- A helicopter's front landing leg is a hollow aluminium box with a large slot through it. This part closes the box round the slot and ties the two faces together.
- Both faces are 1.5 mm weldable aluminium sheet with the same slot. From the slot's foot, along the leg: 116 wide at 0 and 164 wide at 438, corners of radius 30. The front edge leans 150 aft over that height, the rear edge 198.
- The faces diverge upward: 46 mm apart inside at the slot's foot, 69 at its head.
- A landing on two legs puts about 2.7 kN on one leg.
- Mud, water and stones.
- 80 a year.

Left open, the slot would let mud into the leg, and each face would have a long free edge that can buckle. A strip set on edge all round cures both.

I cut it from 1.5 mm 5052, the same gauge as the faces, so neither side burns through first in the weld. The flat blank is a long strip of varying width, 46 mm at the slot's foot and 69 mm at its head, with 0.05 mm of clearance to each face. It is then rolled round the four corners at 30 mm inside radius.

Its inner surface is flush with the edge of the slots, so it stands behind both faces and can be welded from inside the slot, where the torch reaches.

The ends meet in the middle of the top run with a 0.4 mm gap, which the weld fills. That keeps the joint out of the corners and off the two long sides that carry the leg's load.

The model, in CadQuery:

```python
"""Front slot liner. x runs aft and y up the leg; the slot's foot lies at y = 97.8, its front corner, before rounding, at x = -1024, and z = 0 is midway between the two faces."""

import math
import cadquery as cq


def sin(a):
    return math.sin(math.radians(a))


def cos(a):
    return math.cos(math.radians(a))


def tan(a):
    return math.tan(math.radians(a))


SKID = (80, 35)
LEG_T = 1.5
LEG_FOOT_T = 44
LEG_TAPER = 3
SLOT_R = 30
LEGS = {  # slot as x and height: front foot, rear foot, rear top, front top
    "front": dict(lean=18, slot=[(-1024, 128), (-908, 128), (-710, 545), (-874, 545)])}

LEG_APEX = LEG_FOOT_T / tan(LEG_TAPER)


def on_leg(end, points):
    return [(x, (z - SKID[1]) / cos(LEGS[end]["lean"])) for x, z in points]


def leg_slot(end, grow=0.0):
    slot = cq.Workplane("XY", origin=(0, 0, -60)).polyline(on_leg(end, LEGS[end]["slot"])).close()
    if grow:
        slot = slot.offset2D(grow, "intersection")
    return slot.extrude(120).edges("|Z").fillet(SLOT_R + grow)


end = "front"

_, _, c, d = on_leg(end, LEGS[end]["slot"])
gap = cq.Workplane("XY").box(0.4, 10, 120).translate(((c[0] + d[0]) / 2, c[1], 0))

# the room between the leg's tapering sides
apex = (LEG_T + 0.05) / sin(LEG_TAPER / 2) - LEG_APEX
top = 600
half = (top - apex) * tan(LEG_TAPER / 2)
room = (
    cq.Workplane("YZ", origin=(-1100, 0, 0))
    .polyline([(apex, 0), (top, -half), (top, half)])
    .close()
    .extrude(500)
)

result = leg_slot(end, LEG_T).cut(leg_slot(end)).cut(gap).intersect(room)
```
